A compass needle is built round this hub, which joins its magnet, pointer and bearing cap, 4,000 times a year. Heights are from the magnet's top face: the magnet is a 15 mm ring, 1.5 thick, whose 10 mm bore has two flats 8 mm apart; the pointer, 0.5 mm sheet with an 8 mm centre and two edge slots 2 mm wide and 0.9 deep, lies at 3.8; the cap's 4.03 mm spigot reaches down to 1.3, and a 3.2 mm lift sleeve comes up to meet it. The magnet's axis can be 3° off its flats and must be corrected against the pointer before bonding, while a non-turning cup of 17.3 mm inside diameter surrounds the magnet up to 1.3. It should be light and must not be magnetic.

Light, non-magnetic and full of small keys: that is a moulding, in 30% glass-filled nylon. Only the 4 mm bore is reamed, as the cap's spigot presses into it with 0.03 mm of interference. The lift sleeve passes up the same bore.

Below, a key 7.5 mm across its flats and 9.8 mm across its round sides enters the magnet. It lets the magnet turn about 4.8° each way, which covers the 3° error, and then glue fixes it. A 15.8 mm disc lies on the magnet and clears the cup by 0.75 mm all round. It is 0.8 mm thick, with two raised bands.

The 8 mm boss carries the pointer at 3.8. Two lugs, 2 mm wide, fill the pointer's slots without side play. They are 0.4 mm high under a 0.5 mm sheet, so the cap clamps the sheet and not the lugs.

The part in FreeCAD (millimetres):

```python
"""Needle hub."""

import FreeCAD as App
import Part
from FreeCAD import Vector

HUB_D = 8
HUB_H = 3.8
DISC_D = 15.8
DISC_T = 0.8
BANDS = (2.3, 4.8)
POINTER_T = 0.5
BOSS_D = 4
MAGNET_D, MAGNET_BORE, MAGNET_FLATS, MAGNET_T = 15, 10, 8, 1.5  # magnetised along its flats, which key it roughly in line with the pointer
MAGNET_TRIM = 0.5  # play across the flats, within which the magnet is turned until the pointer reads true, and bonded
LUG_W, LUG_DEEP = 2, 0.9  # lugs that key the pointer on the hub
PLAY = 0.2
machined = True


def block(width, depth, height, y=0, z=0):
    """Box centred on (0, y), standing on z."""
    return Part.makeBox(width, depth, height, Vector(-width / 2, y - depth / 2, z))


band_y = (BANDS[0] + BANDS[1]) / 2
band_w = BANDS[1] - BANDS[0]
bands = [block(2 * DISC_D, band_w, 0.2, y, DISC_T) for y in (-band_y, band_y)]
disc = Part.makeCylinder(DISC_D / 2, DISC_T + 0.2).common(
    block(2 * DISC_D, 2 * DISC_D, DISC_T).multiFuse(bands)
)

key_w = MAGNET_FLATS - MAGNET_TRIM
# turned so that the seam falls outside the flats
key = (
    Part.makeCylinder((MAGNET_BORE - PLAY) / 2, MAGNET_T, Vector(0, 0, -MAGNET_T))
    .rotated(Vector(0, 0, 0), Vector(0, 0, 1), 90)
    .common(block(MAGNET_D, key_w, MAGNET_T, 0, -MAGNET_T))
)

lug_h = POINTER_T - 0.1
lugs = [
    block(LUG_W, 2 * LUG_DEEP - PLAY, lug_h, y, HUB_H)
    for y in (-HUB_D / 2, HUB_D / 2)
]
barrel = Part.makeCylinder(HUB_D / 2, HUB_H + lug_h).common(
    block(2 * HUB_D, 2 * HUB_D, HUB_H).multiFuse(lugs)
)

bore_d = BOSS_D if machined else BOSS_D - 0.6
bore = Part.makeCylinder(
    bore_d / 2, MAGNET_T + HUB_H + lug_h + 2, Vector(0, 0, -MAGNET_T - 1)
)

hub = disc.multiFuse([barrel, key]).cut(bore).removeSplitter()

result = hub
Part.show(result)
```
